This piece is the working face of a mobile welding table and ties its four legs together; 3,000 are needed a year. From the middle of the working face (x across, y along, z up), the legs' inner faces stand at x = ±260 and y = ±405 mm, with M6 screws at z = −12.5, placed at x = ±220.9 and ±236.9 on the ends and y = ±365.9 and ±381.9 on the sides; stiffening strips 3 mm thick, 18 mm deep at their ends, join the underside across the width at y = ±50, and lengthwise at x = −25 towards −y and x = +25 towards +y. It carries 2,450 N spread evenly among sparks and spatter, conducts 200 A from a clamp on its edge, and takes 16 mm clamps in holes of 16.0 to 16.2 mm at 50 mm pitch, some sliding over 100 mm.

The top must be stiff, conductive and pierced all over. I cut it from 1.9 mm S235, fold it into a pan 520 x 810 mm with a 25 mm skirt, weld the corners and zinc plate it, since paint would insulate.

Each long skirt acts as a beam carrying 1,225 N over 810 mm. With a 14 mm return below and 52 mm of unpierced sheet above, it reaches about 154 MPa. Without the return it would reach about 370 MPa and yield. The return runs almost the full length, and the cross strips' 18 mm ends pass above it.

There are 108 holes of 16.1 mm. At two opposite corners, rows of holes become slots with 150 and 200 mm of travel, placed clear of the strips. The skirt's screw holes are 7 mm, which lets them line up after folding. Rounded reliefs at the corners drain the plating bath.

The model, in CadQuery:

```python
"""Top. Working face on z = 0, skirt down."""

import cadquery as cq

HEAVY_SHEET = 1.9  # 14 gauge: top and legs
BEND_R = 2  # inside, on every bend
RELIEF = 1  # corner reliefs reach so far past the bend zone, and end round in the pans
SCREW_HOLE = 7  # ISO 273 coarse for M6: the holes line up across two bends and two coats
WIDTH = 520
LENGTH = 810
SKIRT = 25
CORNER_GAP = 0.5  # TIG welded shut here, so both rims brace each leg; beads left out
RETURN, RETURN_LENGTH = 14, LENGTH - 2 * (HEAVY_SHEET + CORNER_GAP)  # under the long skirts, full length to leave no notch
GRID, GRID_HOLE = 50, 16.1  # 16 mm welding table system: 16 +0.2 at 50, here in thin sheet for nutted clamps
COLUMNS, ROWS = 9, 14
END_SLOT, SIDE_SLOT = 3 * GRID, 4 * GRID
LEG_X, LEG_Y = WIDTH / 2 + HEAVY_SHEET, LENGTH / 2 + HEAVY_SHEET  # heel of the angle
GAUGE, OUTER_GAUGE = 25, 41  # hole lines, from the heel
RIM_HOLE = SKIRT / 2  # from a pan's outer face


def relief(sheet):
    return sheet + BEND_R + RELIEF


def pan(width, length, rim, sheet, gap):
    """A pan with four rims folded up and relieved corners."""
    part = (
        cq.Workplane()
        .box(width, length, rim, centered=(True, True, False))
        .faces("<Z").edges().fillet(BEND_R + sheet)
    )
    hollow = (
        cq.Workplane(origin=(0, 0, sheet))
        .box(width - 2 * sheet, length - 2 * sheet, rim, centered=(True, True, False))
        .faces("<Z").edges().fillet(BEND_R)
    )
    corners = cq.Workplane().rect(width, length, forConstruction=True).vertices()
    reliefs = corners.box(*[2 * relief(sheet)] * 3).edges().fillet(RELIEF)
    gaps = corners.box(2 * (sheet + gap), 2 * (sheet + gap), 2 * rim, combine=False)
    part = part.cut(hollow).cut(reliefs).cut(gaps)
    for plane, heel in (("XZ", LEG_X), ("YZ", LEG_Y)):
        holes = (
            cq.Workplane(plane)
            .pushPoints([(u, RIM_HOLE) for u in rim_holes(heel)])
            .circle(SCREW_HOLE / 2)
            .extrude(length, both=True)
        )
        part = part.cut(holes)
    return part


def rim_holes(heel):
    return [side * (heel - gauge) for side in (-1, 1) for gauge in (GAUGE, OUTER_GAUGE)]


def top_pattern():
    """The hole grid; at two opposite corners, two runs of holes are joined into slots."""
    x, y = (COLUMNS - 1) * GRID / 2, (ROWS - 1) * GRID / 2
    joined = [(x - GRID - i * GRID, -y) for i in range(END_SLOT // GRID + 1)]
    joined += [(x, i * GRID - y) for i in range(SIDE_SLOT // GRID + 1)]
    joined += [(-u, -v) for u, v in joined]
    grid = [(i * GRID - x, j * GRID - y) for i in range(COLUMNS) for j in range(ROWS)]
    end_x, side_y = x - GRID - END_SLOT / 2, SIDE_SLOT / 2 - y
    return (
        cq.Workplane()
        .pushPoints([point for point in grid if point not in joined])
        .circle(GRID_HOLE / 2)
        .pushPoints([(end_x, -y), (-end_x, y)])
        .slot2D(END_SLOT + GRID_HOLE, GRID_HOLE)
        .pushPoints([(x, side_y), (-x, -side_y)])
        .slot2D(SIDE_SLOT + GRID_HOLE, GRID_HOLE, 90)
        .extrude(-HEAVY_SHEET)
    )


blank, pattern = pan(WIDTH, LENGTH, SKIRT, HEAVY_SHEET, CORNER_GAP), top_pattern()
outer_r = BEND_R + HEAVY_SHEET
lip = (
    cq.Workplane("XZ")
    .moveTo(WIDTH / 2 - RETURN, -SKIRT)
    .hLineTo(WIDTH / 2 - outer_r)
    .tangentArcPoint((outer_r, outer_r))
    .vLineTo(relief(HEAVY_SHEET) - SKIRT)
    .hLine(-HEAVY_SHEET)
    .vLineTo(outer_r - SKIRT)
    .tangentArcPoint((-BEND_R, -BEND_R))
    .hLineTo(WIDTH / 2 - RETURN)
    .close()
    .extrude(RETURN_LENGTH / 2, both=True)
)
top = (
    blank.rotate((0, 0, 0), (0, 1, 0), 180)
    .cut(cq.Workplane(origin=(0, 0, -SKIRT)).box(WIDTH, RETURN_LENGTH, 2 * relief(HEAVY_SHEET)))
    .union(lip)
    .union(lip.mirror("YZ"))
    .cut(pattern)
)

result = top
```
